This is the wall round a stepper's driver board, between the motor and a lid. The datum is the seam with the lid, on the motor's axis; depth runs towards the motor, x towards the plugs, z up.
- Length 13.5 mm, to a plate on the motor. Pegs on that plate, 1.6 mm thick and 1.5 high, stand on the diagonals 23.75 mm from the axis and locate the housing.
- Outside to match the motor: 42 mm square, corners on a 53.5 mm circle.
- Board: 38 mm square, corners on a 49.5 mm circle, from the seam to 0.7 deep, cut away 2.7 mm round each screw.
- M2 screws run through at (9.5, ±17.8) and (-17.8, ±9.5).
- Plugs leave towards +x between 0.7 and 11.5 deep: one from z = -5 to 15.6, one from -10.9 to -5.7. The board with its sockets goes in from the seam.
- Two status lamps show at the top, round x = -9.3.
- Indoors; 2,000 a year.

A ring with thin walls and openings at one edge comes straight out of a die, so it is cast in A380 and painted. Milling would turn most of a block into chips.

The walls are 1.5 mm at the seam. The outside tapers by 1.3° and the inside by 0.6 mm a side, both towards the motor, so the core draws out at the seam. That leaves 0.5 mm round the board and about 0.1 mm at the locating pegs.

Both plugs share one notch, 31.1 mm wide and 12.2 deep, open at the seam. The board can then drop in with its sockets fitted. Past the notch 1.3 mm of wall remains as a bridge. A second notch at the top, 8.8 mm wide and 3.3 deep, shows the lamps. Their flanks lean 3°, which lets the die's halves shut along them.

Bosses of 2.2 mm radius grow out of the walls round the screws. Their 2.4 mm holes are drilled afterwards in a jig.

The model, in CadQuery:

```python
"""Driver housing. The origin is the brief's datum, but here y points up and z is the depth towards the motor."""

import math
import cadquery as cq

CLEAR = {2: 2.4, 2.5: 2.9, 3: 3.4, 4: 4.5, 5: 5.5}  # clearance holes
FRAME = 42
BELL_CORNER = 53.5
DRAFT_OUT = 1.3
HOUSING_L = 13.5
CASE_WALL = 1.5
CASE_SCREWS = [(9.5, 17.8), (9.5, -17.8), (-17.8, 9.5), (-17.8, -9.5)]
HOUSING_LEAN = 0.6
CASE_BOSS_R = 2.2
LAMP_X, LAMP_W, LAMP_L = -9.3, 8.8, 3.3
PORT_LOW, PORT_HIGH, PORT_L = -14.6, 16.5, 12.2
WINDOW_DRAFT, WINDOW_R = 3, 0.8  # the die's halves shut along the flanks of both notches


def frame_outline(corner, side=FRAME):
    return cq.Sketch().rect(side, side).circle(corner / 2, mode="i")


def outward(x, y):
    """A place in the case whose x axis points to the nearest wall."""
    return cq.Location((x, y, 0), (0, 0, 1), round(math.degrees(math.atan2(y, x)) / 90) * 90)


def case_room(less=0):
    """The inside of housing and lid at their seam, round the four screw bosses."""
    face = (
        frame_outline(BELL_CORNER - 2 * (CASE_WALL + less), FRAME - 2 * (CASE_WALL + less))
        .push([outward(x, y) * cq.Location((2, 0, 0)) for x, y in CASE_SCREWS])
        .slot(4, 2 * (CASE_BOSS_R + less), mode="s")
        .reset()
        .faces()
        .val()
    )
    corners = [
        v
        for v in face.Vertices()
        if min(math.dist((v.X, v.Y), p) for p in CASE_SCREWS) < 3.2 + less
        and max(abs(v.X), abs(v.Y)) > FRAME / 2 - CASE_WALL - less - 0.01
    ]
    return face.fillet2D(1, corners).outerWire()


def case_hollow(depth, lean):
    top = case_room(lean).moved(cq.Location((0, 0, depth)))
    return cq.Workplane(obj=cq.Solid.makeLoft([case_room(), top], True))


def window(low, high, depth):
    """A notch from low to high at the seam, drafted, with round corners; across is x, and y the depth."""
    lean = depth * math.tan(math.radians(WINDOW_DRAFT))
    return (
        cq.Sketch()
        .polygon([(low, 0), (high, 0), (high - lean, depth), (low + lean, depth), (low, 0)])
        .vertices(">Y")
        .fillet(WINDOW_R)
        .reset()
    )


def housing_openings():
    port = (
        cq.Workplane("YZ", origin=(FRAME / 2 - 4, 0, 0))
        .placeSketch(window(PORT_LOW, PORT_HIGH, PORT_L))
        .extrude(8)
    )
    lamp = (
        cq.Workplane("XZ", origin=(0, FRAME / 2 - 3, 0))
        .placeSketch(window(LAMP_X - LAMP_W / 2, LAMP_X + LAMP_W / 2, LAMP_L))
        .extrude(-7)
    )
    return port.union(lamp)


def housing_casting():
    return (
        cq.Workplane("XY")
        .placeSketch(frame_outline(BELL_CORNER))
        .extrude(HOUSING_L, taper=DRAFT_OUT)
        .cut(case_hollow(HOUSING_L, HOUSING_LEAN))
        .cut(housing_openings())
    )


result = (
    housing_casting()
    .faces(">Z")
    .workplane(origin=(0, 0, 0))
    .pushPoints(CASE_SCREWS)
    .hole(CLEAR[2])
)
```
